- Holds the drive of a robot's base or shoulder joint and carries the next link on a side face. Two to an arm, 3,000 a year.
- Datum: output face z = 0 on the axis, x toward the side face; mm.
- Reducer: Ø142, seated at z = 54, twelve M5 on Ø132 from 15°.
- Stator: Ø115, z 63.5–88.5. Rear bearing: Ø37, z 96–103; its keeper has three M3 on Ø45 from 55°.
- Side face: x = 86.7, centre z = 89.3; pilot Ø118; M6 on Ø132 every 30° except 0° and 180°; 3 mm pin at 180°, away from the lid.
- At z = 104.5: five M3 on Ø128 from 0°; 4 mm dowels at R64, 36° and 190°; 7 mm bush at R28.5, 108°; M4 at (-43, -4.5) and (-43, 20.5); motor leads at R49.1, 238°.
- Lid: Ø150, on a plane through z = 141.5, rising 18° toward x.
- Sliding seal: Ø146.3, z 11–11.8.
- Wires pass from side face to lid.
- 330 N m peak, up to 840 N m in a brake stop; splashes.

The brief asks for one stiff body that locates reducer, stator and bearing on one axis and carries a link at right angles. I cast it in A356 in a gravity die, which suits 3,000 a year and allows heat treatment, then machine the seats and paint the outside.

The shape is a tee. The side neck flares into the Ø150 barrel, broadly along its flanks, so the link's bending spreads into the wall. The wall is 4 mm round the reducer and about 3 mm at the lid's high side.

An 8.5 mm web between motor and electronics holds the bearing against a 1.5 mm lip, and is thick enough for the threads and the bush. The side pocket has 3 mm ribs and 2° of draft; the lid's room has 1.2°. A channel through the pocket leads the wires up under the lid. The M6 threads are 13 mm deep.

CAD program (FreeCAD, mm):

```python
"""Large housing."""

from math import cos, radians, sin, sqrt, tan

import FreeCAD as App
import Part
from FreeCAD import Vector

PITCH = {3: 0.5, 5: 0.8, 6: 1}
LEAD_IN, EDGE = 0.5, 0.3
DOWEL_GRIP = 0.02
BEARING_GRIP = 0.01
BOND = 0.06
COUPLING_ANGLES = (30, 60, 90, 120, 150, 210, 240, 270, 300, 330)
PIN_ANGLE = 180
PIN_D = 3
PIN_DEPTH = 5.5
RECESS_DEPTH = 3
RING_T = 0.8
RING_SUNK = 1
RING_PLAY = 0.05  # on the radius, between the housing's land and the sliding seal's ring
WALL, RIB, DRAFT, ROOM_DRAFT, STOCK = 3, 3, 2, 1.2, 1  # castings
NECK_UNDER, NECK_FLARE = 0.3, 0.7
POST_STUD = 6
PLATE_DOWEL = 4
PLATE_DOWEL_DEPTH = 5
BRAKE_FLOOR = 0.9
BRAKE_BUSH = (7, 5)
BLOCK_SCREWS = ((-5, -12.5), (-5, 12.5))
GREASE_GAP = 0.8
GREASE_WEB = 1.2
KEEPER_SCREW = 4

# The joint stands on its output face at z = 0, with its lid toward +z and its port toward +x.
bearing_d, bearing_w = 37, 7
brake_r = 28.5
r, port_z, port_x, crotch, flange, mouth, land = 75, 89.3, 86.7, 3, 5, 11, 0.8
rim_z, slant, top = 141.5, 18, 180.5
post_angles, post_r = (0, 72, 144, 216, 288), 64
bolt, bolt_length, bolt_r, pilot_r = 6, 16, 66, 59
channel = (-20, 18)
gear_d, gear_z, gear_h, race_h = 142, 12, 42, 26
gear_bolt, gear_bolt_length, gear_bolt_r = 5, 35, 66
stator_d, stator_bore, stator_rim, stack, winding = 115, 87, 2.8, 25, 6.5
dowels = (36, 190)
brake_at, lead_at, lead_way, sink = 108, 238, 10, (-38, 8)

step_r = r - RING_SUNK - RING_T
seat_z = gear_z + gear_h
stack_z = seat_z + GREASE_GAP + GREASE_WEB + 1 + winding
wall_z = stack_z + stack + winding + 1
floor = wall_z + bearing_w + 1.5
lead_r = (stator_d / 2 - stator_rim + stator_bore / 2) / 2
brake_hole = floor - wall_z - BRAKE_FLOOR

ORIGIN, UP, DOWN = Vector(0, 0, 0), Vector(0, 0, 1), Vector(0, 0, -1)

# The port's face: z points out of it, x toward the lid.
port = App.Placement(Vector(port_x, 0, port_z), App.Rotation(Vector(0, 0, 1), Vector(0, -1, 0), Vector(1, 0, 0), "ZXY"))
# The slanted face under the lid.
rim = App.Placement(Vector(0, 0, rim_z), App.Rotation(Vector(0, 1, 0), -slant))


def polar(radius, angle, z=0):
    return Vector(radius * cos(radians(angle)), radius * sin(radians(angle)), z)


def circle_of(radius, count, z=0, start=0):
    return [polar(radius, start + 360 * k / count, z) for k in range(count)]


def placed(shapes, placement):
    return [shape.transformed(placement.toMatrix()) for shape in shapes]


def broken(corners):
    """A half section of (r, z) corners; a third number is a chamfer on that corner."""
    places = [Vector(corner[0], 0, corner[1]) for corner in corners]
    points = []
    for k, corner in enumerate(corners):
        here = places[k]
        if len(corner) == 2:
            points.append(here)
        else:
            for n in (k - 1, (k + 1) % len(corners)):
                points.append(here + (places[n] - here).normalize() * corner[2])
    return points


def turned(corners):
    points = broken(corners)
    section = Part.Face(Part.makePolygon(points + [points[0]]))
    return section.revolve(ORIGIN, UP, 360)


def drilled(places, d, depth, direction=DOWN):
    return [Part.makeCylinder(d / 2, depth, p, direction) for p in places]


def tapped(places, d, depth, direction=DOWN):
    return drilled(places, d, depth, direction) + drilled(places, d - PITCH[d], depth + 3 * PITCH[d], direction)


def coupling_face():
    """Recess, ten threads and pin hole for a keyhole flange."""
    tools = drilled([ORIGIN], 2 * pilot_r, RECESS_DEPTH)
    tools.append(Part.makeCone(pilot_r, pilot_r + LEAD_IN, LEAD_IN, Vector(0, 0, -LEAD_IN)))
    tools += tapped([polar(bolt_r, angle) for angle in COUPLING_ANGLES], bolt, bolt_length - flange + 2)
    tools += drilled([polar(bolt_r, PIN_ANGLE)], PIN_D - DOWEL_GRIP, PIN_DEPTH + 1)
    return placed(tools, port)


def neck():
    """The port, which flares into the barrel: tightly in the crotch, broadly along the flanks."""
    neck_r, face = r - NECK_UNDER, port_x + 2

    def hoop(u, inside=False):
        points = []
        for angle in range(0, 360, 10):
            along, y, _ = polar(neck_r, angle)
            root = sqrt((r - NECK_UNDER / 2) ** 2 - y**2)
            flare = along / neck_r * (crotch + NECK_FLARE * y**2 / neck_r)
            x, z = root + (face - root) * (1 - u) ** 2, port_z + along + flare * u**2
            points.append(Vector(-5, y / 2, z) if inside else Vector(x, y, z))
        curve = Part.BSplineCurve()
        curve.interpolate(Points=points, PeriodicFlag=True, Parameters=[float(k) for k in range(len(points) + 1)])
        return Part.Wire([curve.toShape()])

    hoops, root = [hoop(k / 5) for k in range(6)], hoop(1, inside=True)
    flared = Part.makeLoft(hoops, False, False, False, 8)
    inner = Part.makeLoft([hoops[-1], root], False, True)
    skin = Part.makeCompound(flared.Faces + inner.Faces + [Part.Face(hoops[0]), Part.Face(root)])
    skin.sewShape(1e-4)
    return Part.makeSolid(skin.Shells[0])


def barrel(height, z=0):
    """A cylinder with its seam away from the port"""
    return Part.makeCylinder(r, height, Vector(0, 0, z)).rotated(ORIGIN, UP, 180)


def tee():
    body = barrel(top + 20, -10).fuse(neck()).removeSplitter()
    body = body.cut(Part.makeBox(100, 400, 400, Vector(port_x, -200, port_z - 200)))
    body = body.cut(placed([Part.makeBox(400, 400, 100, Vector(-200, -200, 0))], rim)[0])
    return body.cut(Part.makeBox(400, 400, 100, Vector(-200, -200, mouth - 100)))


def lid_room():
    high = rim_z + r * tan(radians(slant)) + 5
    low_r = r - WALL - (high - floor) * tan(radians(ROOM_DRAFT))
    return [(0, floor), (low_r - 1.5, floor), (low_r - 1.5, floor + STOCK), (low_r, floor + STOCK + 1.5), (r - WALL, high), (0, high)]


def gear_room():
    """Seats of the reducer, the stator and the rear bearing"""
    gear, stator, coils = gear_d / 2, (stator_d + BOND) / 2, stator_d / 2 - stator_rim + 1
    bearing, shoulder = (bearing_d - BEARING_GRIP) / 2, wall_z + bearing_w
    return [(0, mouth), (gear + LEAD_IN, mouth), (gear, mouth + LEAD_IN), (gear, seat_z), (stator, seat_z, LEAD_IN),
            (stator, stack_z + stack), (coils, stack_z + stack), (coils, wall_z), (bearing, wall_z, LEAD_IN),
            (bearing, shoulder), (bearing - 1.5, shoulder), (bearing - 1.5, floor + 1), (0, floor + 1)]


def bar(length, width, angle, z):
    x, y = length / 2, width / 2
    corners = [Vector(-x, -y, z), Vector(x, -y, z), Vector(x, y, z), Vector(-x, y, z), Vector(-x, -y, z)]
    return Part.makePolygon(corners).rotated(ORIGIN, UP, angle)


def slot(a, b, width, z):
    """The outline of a slot between the centres a and b"""
    a, b = a + Vector(0, 0, z), b + Vector(0, 0, z)
    tip = (b - a).normalize() * (width / 2)
    side = Vector(-tip.y, tip.x, 0)
    return Part.Wire([
        Part.LineSegment(a - side, b - side).toShape(),
        Part.Arc(b - side, b + tip, b + side).toShape(),
        Part.LineSegment(b + side, a + side).toShape(),
        Part.Arc(a + side, a - tip, a - side).toShape(),
    ])


def drafted_slot(a, b, width, z, depth, draft):
    low_width = width - 2 * depth * tan(radians(draft))
    return Part.makeLoft([slot(a, b, width, z), slot(a, b, low_width, z - depth)], True, True)


def port_room():
    """The ribbed pocket in the port, and the channel that leads the wires under the lid"""
    slope = tan(radians(DRAFT))
    end, width = Vector(floor + 7 - port_z, -channel[0], 0), channel[1]
    pocket = Part.makeCone(pilot_r - 1 - port_x * slope, pilot_r - 1, port_x, Vector(0, 0, 2 - port_x))
    rib_z, rib_h = -RECESS_DEPTH - 1, r / 2
    grown = 2 * rib_h * slope
    ribs = []
    for angle in COUPLING_ANGLES[:5]:
        ribs.append(Part.makeLoft([bar(2 * r, RIB, angle, rib_z), bar(2 * r + grown, RIB + grown, angle, rib_z - rib_h)], True, True))
    ribs.append(drafted_slot(ORIGIN, end, width + 4 * RIB, rib_z, rib_h, -DRAFT))
    ways = [
        drafted_slot(end * 0.6, end, width, 0, port_x - stator_d / 2 - 3.5, DRAFT),
        # shallower where it passes a standoff's thread
        drafted_slot(ORIGIN, end * 0.7, width - 1, 0, port_x - post_r - 4, DRAFT),
    ]
    room = placed([pocket], port)[0].cut(barrel(top))
    for rib in placed(ribs, port):
        room = room.cut(rib)
    for way in placed(ways, port):
        room = room.fuse(way)
    return room.removeSplitter()


def ring_land():
    land_r, shoulder, edge = step_r - RING_PLAY, mouth + land, EDGE + 0.1
    return [(land_r, mouth), (r + 7, mouth), (r + 7, shoulder + edge), (r - EDGE + edge, shoulder + edge), (r - EDGE, shoulder), (land_r, shoulder)]


def port_edge():
    """What the chamfer takes off round the port's face."""
    neck_r = r - NECK_UNDER
    ring = turned([(neck_r - 2 * EDGE, EDGE), (neck_r + 1, -1 - EDGE), (neck_r + 1, EDGE)])
    return placed([ring], port)[0]


def keeper_screws(z=0):
    return circle_of(bearing_d / 2 + KEEPER_SCREW, 3, z, 55)


def block_screws(z=0):
    return [Vector(sink[0] + x, sink[1] + y, z) for x, y in BLOCK_SCREWS]


body = tee()
body = body.cut(port_room())
body = body.cut(turned(lid_room()))
body = body.cut(turned(gear_room()))
body = body.cut(turned(ring_land()))
body = body.cut(port_edge())
body = body.cut(coupling_face())

holes = tapped(circle_of(gear_bolt_r, 12, seat_z, 15), gear_bolt, gear_bolt_length - race_h + 2, UP)
holes += tapped([polar(post_r, angle, floor) for angle in post_angles], 3, POST_STUD + 1)
holes += drilled([polar(lead_r, lead_at, floor)], lead_way, floor - wall_z)
holes += drilled([polar(brake_r, brake_at, floor)], BRAKE_BUSH[0] - DOWEL_GRIP, BRAKE_BUSH[1])
holes += drilled([polar(brake_r, brake_at, floor)], BRAKE_BUSH[0] - 0.2, brake_hole)
holes += drilled([polar(post_r, angle, floor) for angle in dowels], PLATE_DOWEL - DOWEL_GRIP, PLATE_DOWEL_DEPTH)
holes += drilled(keeper_screws(floor), 3, floor - wall_z)
holes += drilled(block_screws(floor), 4, floor - wall_z)
body = body.cut(holes)

result = body
Part.show(result)
```
